- What it does: runs ahead of a pool robot's brush, just over the floor, so that the robot rides up on leaves and low edges instead of pushing them along.
- Datum: the floor, and the brush axis 45 mm above it.
- It fits between two side walls, 290 mm apart. Each has two 3.1 mm pilots for 4 mm screws: one 15.4 mm ahead of the axis and 18 mm up, one 10.6 mm behind it and 16 mm up.
- The brush is 95 mm across and ends 5 mm short of each wall. Between 25 and 38 mm from its axis its ends stand back, 7.8 mm from the wall; the screws' heads, 7.6 mm across and 3.3 mm high, need that room.
- Round the brush axis each wall carries a bearing flange, 50 mm across and 2.5 mm thick.
- The tracks reach 60 mm ahead of the axis and should touch a pool wall first.
- Worst push: 80 N from the front, when it catches on an edge. It must spring back.
- Chlorinated water and sun; 60,000 a year.

It has to give way at an edge and recover, so I mould it in TPU. The front bar stands 48 mm ahead of the brush axis, behind the line of the tracks. Its underside is a ski: it starts about 7.5 mm above the floor at the nose and falls to 2 mm at the heel. What it meets is led under, towards the brush.

Behind the heel the middle is open, so the brush reaches the floor. At rest the bar's inner face is about 5 mm clear of the blades, but a push soon closes that gap. As a beam of 284 mm held at both ends, with a second moment of about 1,000 mm⁴ and TPU of 50 MPa, the bar bows 5 mm under 192 × 50 × 1,000 × 5 / 284³ = 2 N in its middle. At 80 N it is pushed into the brush, and nothing else holds it off. Before the mould is cut, a sample must be caught on an edge at 80 N with the brush turning; if the blades draw it under, or it stays bent, the bar needs a stiff back. Only two 3 mm cheeks run back, in the gap between the brush and the walls. Their top edge dips under the bearing flanges, 0.4 mm clear. Each has two 4.4 mm holes. The screws' heads end 6.1 mm from the wall and lie 27 to 35 mm from the brush axis, where the brush stands back, so they clear it by 1.7 mm. In the middle, the 80 N push is shared by four screws, 20 N each straight back. At one end of the bar it falls on two, 40 N each. It also acts about 10 mm below them, and they stand 26 mm apart, which adds 80 × 10 / 26 = 31 N up or down: 51 N in all. On 4 × 2.7 mm of TPU, the cheek's thickness there, that is 4.7 MPa, which it bears. The mould parts along the top edge and down through the ski; a slide on each side cores the holes and shapes the cheek's outer face. The cheeks' inner faces are 21 mm high, and without draft TPU would cling to the core. So they lean by 1 degree, and a cheek thins from 3 mm at its foot to 2.6 mm at its top.

The model, in CadQuery:

```python
"""Lip. A soft bar that rides up on leaves. Its cheeks lie against the chassis's walls, and are screwed to them close behind it.

x runs across from the robot's middle, the robot drives toward -y, and z = 0 is the floor. The brush axis lies at y = BRUSH_Y (-155.1), z = 45."""

import math
import cadquery as cq

CLEAR = 4.4
WHEEL_TEETH = 46
TRACK_TEETH = 99
CORD_R = 75
TRACK_PITCH = 2 * math.pi * CORD_R / WHEEL_TEETH
AXLE_Y = (TRACK_TEETH - WHEEL_TEETH) * TRACK_PITCH / 4
RING_MODULE = 2.5
RING_TEETH = 44
PINION_TEETH = 12
BRUSH_WAY = 241  # from the front axle to the brush, degrees from +y; the blades sweep 2.5 below the treads, and bend on the floor
BRUSH_REACH = RING_MODULE * (RING_TEETH - PINION_TEETH) / 2
BRUSH_Y = -AXLE_Y + BRUSH_REACH * math.cos(math.radians(BRUSH_WAY))
LIP_Y, LIP_X, LIP_Z, LIP_T = -203, 144.9, (2, 18), 3
LIP_NOSE, LIP_HEEL, LIP_SCREWS = 9, -189.5, [(-170.5, 18), (-144.5, 16)]  # its underside is a ski, from 1.5 below LIP_NOSE down to its heel


def block(x, y0, y1, r, start, end, taper=0):
    """An upright block from -x to x and y0 to y1, with corners of radius r at start."""
    section = cq.Sketch().rect(2 * x, y1 - y0).vertices().fillet(r)
    return cq.Workplane("XY", origin=(0, (y0 + y1) / 2, start)).placeSketch(section).extrude(end - start, taper=taper)


def bar(corners):
    """A profile of (y, z) or (y, z, radius) extruded over the lip's whole width."""
    solid = cq.Workplane("YZ", origin=(-LIP_X, 0, 0)).polyline([p[:2] for p in corners]).close().extrude(2 * LIP_X)
    for y, z, *r in corners:
        if r:
            solid = solid.edges(cq.selectors.NearestToPointSelector((0, y, z))).fillet(r[0])
    return solid


(low, high), ((front, z), (rear, _)) = LIP_Z, LIP_SCREWS
side = [
    (LIP_Y, high),
    (LIP_Y + 0.2, LIP_NOSE - 1.5, 4),
    (LIP_HEEL, low),
    (rear - 4, low),
    (rear + 5.5, low + 8, 4),
    (rear + 5.5, z + 3, 4),
    (BRUSH_Y, high),
    (front, z + 5.5, 6),
    (LIP_Y + 16, high),
]
lip = block(LIP_X, LIP_Y, rear + 6, 4, low, z + 5).intersect(bar(side))

room = [
    (LIP_Y + LIP_T - 0.4, z + 6),
    (LIP_Y + LIP_T, LIP_NOSE + 0.6, 1.5),
    (LIP_HEEL, low + LIP_T - 0.2),
    (LIP_HEEL, low - 1),
    (rear + 7, low - 1),
    (rear + 7, z + 6),
]
core = block(LIP_X - LIP_T, LIP_Y + 2, rear + 12, 1.5, low - 1, z + 6, taper=-1)  # the cheeks thin upward, so that the core leaves them
lip = lip.cut(bar(room).intersect(core))

screws = cq.Workplane("YZ", origin=(-LIP_X, 0, 0)).pushPoints(LIP_SCREWS).circle(CLEAR / 2).extrude(2 * LIP_X)
result = lip.cut(screws)
```
